An 11 kg battery pack sits on the floor of a mobile robot and must not slide when the robot climbs.

Datum: centre of the floor's upper face, x along the robot.

- The pack is 210 x 210 mm and 120 mm high. It rests on a foam cushion, squeezed to 3.5 mm, that is glued to this part.
- Four M6 studs rise 13.5 mm from the floor at (±60, ±122).
- Two hold-down straps put their 2.5 mm feet on the same studs, on top of this part, reaching y = ±131. They hold the pack sideways and down, but not along x.
- On a 30 degree slope the pack pushes along x with 54 N.
- The pack is lifted out upward.
- Dry, 60 a year.

The straps leave one direction free, so the tray only has to stop the pack along x. Two upturned lips do that. They stand 211 mm apart inside, which gives the pack 0.5 mm a side, and they are 22 mm high. The pack's underside lies 6 mm up on tray and cushion, so 16 mm of each lip bears on it. Under 54 N a lip 262 mm long is barely stressed.

I cut it from 2.5 mm 5052 and bend it twice. Tray and strap foot together take 5 mm of stud, which leaves 8.5 mm for a lock nut.

The base is 262 mm wide, to carry the whole of the strap feet. A 140 x 120 mm window in the middle saves 0.11 kg and leaves a broad frame for the cushion. The stud holes are 6.6 mm.

CAD program (build123d, mm):

```python
"""Battery tray."""

from build123d import *

M6_HOLE = 6.6
SHEET, BEND_R = 2.5, 2.5
BATTERY_L = 210
BATTERY_W = 210
TRAY_L, TRAY_W, TRAY_LIP, TRAY_WINDOW = BATTERY_L + 1 + 2 * SHEET, BATTERY_W + 52, 22, (140, 120, 10)
STRAP_X = 60
STRAP_STUD_S = BATTERY_W / 2 + 17
TRAY_STUDS = [(x, y) for x in (-STRAP_X, STRAP_X) for y in (-STRAP_STUD_S, STRAP_STUD_S)]


def folded(plane, corners, thickness=SHEET, radius=BEND_R):
    """The section of a bent sheet, from the corners of its middle line."""
    with BuildSketch(plane) as sketch:
        with BuildLine():
            FilletPolyline(*corners, radius=radius + thickness / 2)
        trace(line_width=thickness)
    return sketch.sketch


section = [(side * (TRAY_L - SHEET) / 2, z) for side in (-1, 1) for z in (TRAY_LIP, SHEET / 2)[::-side]]
with BuildPart() as tray:
    extrude(folded(Plane.XZ, section), TRAY_W / 2, both=True)
    with Locations(*TRAY_STUDS):
        Hole(M6_HOLE / 2)
    with BuildSketch():
        RectangleRounded(*TRAY_WINDOW)
    extrude(amount=SHEET, mode=Mode.SUBTRACT)

result = tray.part
```
